Three places in an electrical box need a flat steel strap that turns stiffly and stays where it's put: two cover stays and a hasp. I'd like one bush for all three, so 6,000 a year.

The strap is 2.5 thick with a hole or slot 10.3 wide, and the stays must run 6 mm clear of the wall. On the strap goes a washer 2 thick, then two disc springs face to face, 20 x 10.2, each 1.15 high when free. They should press with about 240 N, which they do at 0.75 each. An M6 stud or bolt holds the stack, with a washer 18 across under each stud's nut to keep the springs on. The studs are welded, with a foot 7.5 across and 1 high.

Fitters will tighten the nut hard, and that must not change the friction. No grease, indoors.

If the nut is to be done up hard without touching the friction, the bush has to take the clamping and set the springs by its spigot's length alone. From the flange's face the stack is 2.5 + 2 + 2 x 0.75 = 6 mm, so the 10 mm spigot stands exactly that far out. The springs then give 240 N, and about 190 after 0.3 of wear.

The flange is 20 across, to match the disc springs, and 6 thick, which holds a stay at its distance from the wall. Overall length is 12.

C360 brass runs dry against steel without seizing and turns quickly from bar. The spigot's 6 mm, from the flange's face to its end, is the one dimension to hold closely, since the springs feel every tenth.

The bore is 6.2 for M6. A recess 8 across and 1.5 deep in the flange clears the stud's weld foot, so the bush seats flat on the wall. It ends in a plain drill point.

The model, in FreeCAD:

```python
"""Friction bush. A stay or the hasp runs on its spigot. It is bolted down hard, so the spigot's length sets the disc springs"""

import FreeCAD as App
import Part
from FreeCAD import Vector

STRAP = 2.5
WASHER_M10_T = 2
BUSH_D, BUSH_FLANGE, BUSH_BORE, BUSH_RECESS_D, BUSH_RECESS, SPIGOT_D = 20, 6, 6.2, 8, 1.5, 10
DISC_H = 0.75  # each of two disc springs, 1.15 free, as the spigot's length sets them: 240 N, and 190 N after 0.3 of wear
BUSH_L = BUSH_FLANGE + STRAP + WASHER_M10_T + 2 * DISC_H
TOP = Vector(0, 0, 0)
DOWN = Vector(0, 0, -1)

bush = Part.makeCylinder(BUSH_D / 2, BUSH_FLANGE, TOP, DOWN)
bush = bush.fuse(Part.makeCylinder(SPIGOT_D / 2, BUSH_L, TOP, DOWN))
bush = bush.cut(Part.makeCylinder(BUSH_BORE / 2, BUSH_L, TOP, DOWN))
bush = bush.cut(Part.makeCylinder(BUSH_RECESS_D / 2, BUSH_RECESS, TOP, DOWN))  # clears a weld stud's foot
# the drill's point
bush = bush.cut(Part.makeCone(BUSH_RECESS_D / 2, 0, 0.3 * BUSH_RECESS_D, Vector(0, 0, -BUSH_RECESS), DOWN))

result = bush.removeSplitter()
Part.show(result)
```
